- Last gear of a 1,400 rpm motor drive that moves a turbine's flow regulator. It turns a nut through a slip clutch set to 61 N m.
- Datum: the wheel's rear face, on the nut's axis.
- Nut: 44.96 mm journal, on which the wheel slips in an overload.
- Driving pinion: 18 teeth, module 2, 20°, 122 mm away, from −2 to 28 mm. The ratio is 104:18, and the wheel turns at 53 rpm.
- Clutch: a 110 mm friction disc on each side of the web. In front lie disc, 112 mm plate with arms to 174 mm, and spring, together 12.5 mm, then a 65 mm lock nut, 11.3 mm high with its washer.
- From 44 mm on, another gear sweeps to within 20 mm of the axis.
- Pillars of the case leave a radius of 111 mm.
- Packed in grease; 40 a year.

The ratio and centre distance set 104 teeth on a 208 mm pitch circle, 212 mm over the tips. That leaves 5 mm to the pillars.

The clutch has to fit in front of the wheel. If the web were as thick as the 26 mm rim, the lock nut would end at 26 + 12.5 + 11.3 = 50 mm and foul the gear that passes at 44 mm. So the web is 13 mm thick, and a 180 mm recess takes disc, plate and spring. The plate's arms clear it by 3 mm.

Six 24 mm holes lighten the web. They begin at a radius of 61 mm, outside the friction discs. The 45 mm bore has 0.04 mm of play on the nut, so the wheel can slip there.

At 61 N m the teeth carry 61 / 0.104 = 587 N. With a form factor of 0.45 that is 587 / (26 × 2 × 0.45) = 25 MPa, so C45 does without hardening. The blank is turned, then hobbed.

The model, in FreeCAD:

```python
"""Output wheel. It runs on the drive nut, with its web between the friction discs."""

import math
import FreeCAD as App
import Part
from FreeCAD import Vector

EDGE = 0.5  # chamfer at both ends of the bore
MODULE = 2
BACKLASH = 0.15
Z_OUTPUT = 104
NUT_SEAT_D = 45
OUTPUT_B = 26
OUTPUT_WEB = 13
WHEEL_RIM = 14
WHEEL_HOLE_D = 24
SLIP_D = 112


def turn(point, angle):
    """A point turned by an angle."""
    return App.Rotation(Vector(0, 0, 1), angle).multVec(point)


def circle_of(pattern):
    d, count, first = pattern
    return [turn(Vector(d / 2, 0, 0), first + 360 * k / count) for k in range(count)]


def teeth(count):
    """Involute spur teeth, 20 degrees, one of them on the x axis."""
    pitch, pressure = MODULE * count / 2, math.radians(20)
    base, root, tip = pitch * math.cos(pressure), pitch - 1.25 * MODULE, pitch + MODULE
    neck = pitch - MODULE  # the root is rounded below this

    def flank(r):
        roll = math.acos(base / r)
        return math.degrees((math.pi * MODULE / 2 - BACKLASH) / (2 * pitch) + math.tan(pressure) - pressure - math.tan(roll) + roll)

    def at(r, side, tooth):
        return turn(Vector(r, 0, 0), 360 * tooth / count + side * flank(r))

    edges = []
    for k in range(count):
        middle = (neck + tip) / 2
        bottom = turn(Vector(root, 0, 0), 360 * (k + 0.5) / count)
        edges += [
            Part.Arc(at(neck, -1, k), at(middle, -1, k), at(tip, -1, k)).toShape(),
            Part.LineSegment(at(tip, -1, k), at(tip, 1, k)).toShape(),
            Part.Arc(at(tip, 1, k), at(middle, 1, k), at(neck, 1, k)).toShape(),
            Part.Arc(at(neck, 1, k), bottom, at(neck, -1, k + 1)).toShape(),
        ]
    return Part.Face(Part.Wire(edges))


def eased_bore(d, start, end, edge=EDGE):
    """With a chamfer at both ends."""
    points = [(0, start), (d / 2 + edge, start), (d / 2, start + edge), (d / 2, end - edge), (d / 2 + edge, end), (0, end), (0, start)]
    section = Part.Face(Part.makePolygon([Vector(r, 0, z) for r, z in points]))
    return section.revolve(Vector(0, 0, 0), Vector(0, 0, 1), 360)


def web_of(count, hub_d):
    """The recess's diameter, and the holes that lighten the web."""
    rim = MODULE * count / 2 - WHEEL_RIM
    return 2 * rim, circle_of((rim + hub_d / 2, 6, 0))


recess, holes = web_of(Z_OUTPUT, SLIP_D)
gear = teeth(Z_OUTPUT).extrude(Vector(0, 0, OUTPUT_B))

pocket = Part.makeCylinder(recess / 2, OUTPUT_B - OUTPUT_WEB, Vector(0, 0, OUTPUT_WEB))
pocket = pocket.makeFillet(3, [e for e in pocket.Edges if abs(e.CenterOfMass.z - OUTPUT_WEB) < 0.01])
gear = gear.cut(pocket)

gear = gear.cut(eased_bore(NUT_SEAT_D, 0, OUTPUT_WEB))
for hole in holes:
    gear = gear.cut(Part.makeCylinder(WHEEL_HOLE_D / 2, OUTPUT_WEB, hole))

result = gear
Part.show(result)
```
